Granite won't hold a thread, yet a gauge's rail and column have to be screwed down on a granite slab. Design the threaded piece that goes into the stone; there are six in each slab, 360 a year.

Each has a blind hole, 16 mm in diameter and 25.5 mm deep from the lapped top. M8 screws come from above. Under the rail they reach 15 mm below the surface, under the column 21.5 mm. They are tightened to 10 N m at most, which pulls with 10 / (0.2 x 0.008) = 6.3 kN.

Rail and column must bear on the stone alone, never on this piece. It stays in the slab for good and can't be replaced on site.

A plain bush, bonded in with epoxy, puts no spreading force on the stone as an expanding anchor would. It is turned from 303 stainless, which cuts freely and won't rust in a joint that can't be reopened.

The 15.8 mm diameter leaves 0.1 mm for glue all round. At 25 mm long it stands on the hole's floor with its top 0.5 mm below the surface, so the rail and column touch only granite. The M8 thread runs right through, since the column's screws enter it by 21 mm. Epoxy pushed down to the hole's floor would rise in the open thread and block those screws, so a waxed M8 screw fills it to its lower end until the glue has set.

Two grooves, 3 mm wide and 1 mm deep, key it into the epoxy. The plain surface left is 18 mm long and carries 6300 / (π x 15.8 x 18) = 7 N/mm² in shear; a structural epoxy holds about twice that. The grooves lie 6 mm from either end, so the insert can go in either way up.

The part in build123d (millimetres):

```python
"""Top insert."""

import functools
from build123d import *

Z = Vector(0, 0, 1)
INSERT_L = 25
INSERT_D = {8: 16, 16: 30}
GLUE_GAP = 0.2
ON_BASE = (Align.CENTER, Align.CENTER, Align.MIN)


def facing(point, way, across=None):
    """The place at point whose z is way and whose x is across."""
    return Plane(origin=point, x_dir=across, z_dir=way).location


def outline(plane, points):
    with BuildSketch(plane, mode=Mode.PRIVATE) as sketch:
        Polygon(*points, align=None)
    return sketch.sketch


def turned(points, mode=Mode.ADD):
    """Revolves an outline of (radius, z) about z."""
    revolve(outline(Plane.XZ, points), Axis.Z, mode=mode)


def boss(point, way, diameter, length, mode=Mode.ADD):
    with Locations(facing(point, way)):
        Cylinder(diameter / 2, length, align=ON_BASE, mode=mode)


def bore(point, way, diameter, depth):
    boss(point, way, diameter, depth, Mode.SUBTRACT)


@functools.cache
def make_insert(thread):
    """Tapped through; two grooves key it into the epoxy."""
    radius = (INSERT_D[thread] - GLUE_GAP) / 2
    with BuildPart() as insert:
        Cylinder(radius, INSERT_L, align=ON_BASE)
        chamfer(insert.edges().filter_by(GeomType.CIRCLE), 0.5)
        for z in (6, 16):
            turned([(radius - 1, z), (radius, z), (radius, z + 3), (radius - 1, z + 3)], Mode.SUBTRACT)
        bore((0, 0, 0), Z, thread, INSERT_L)
    return insert.part


result = make_insert(8)
```
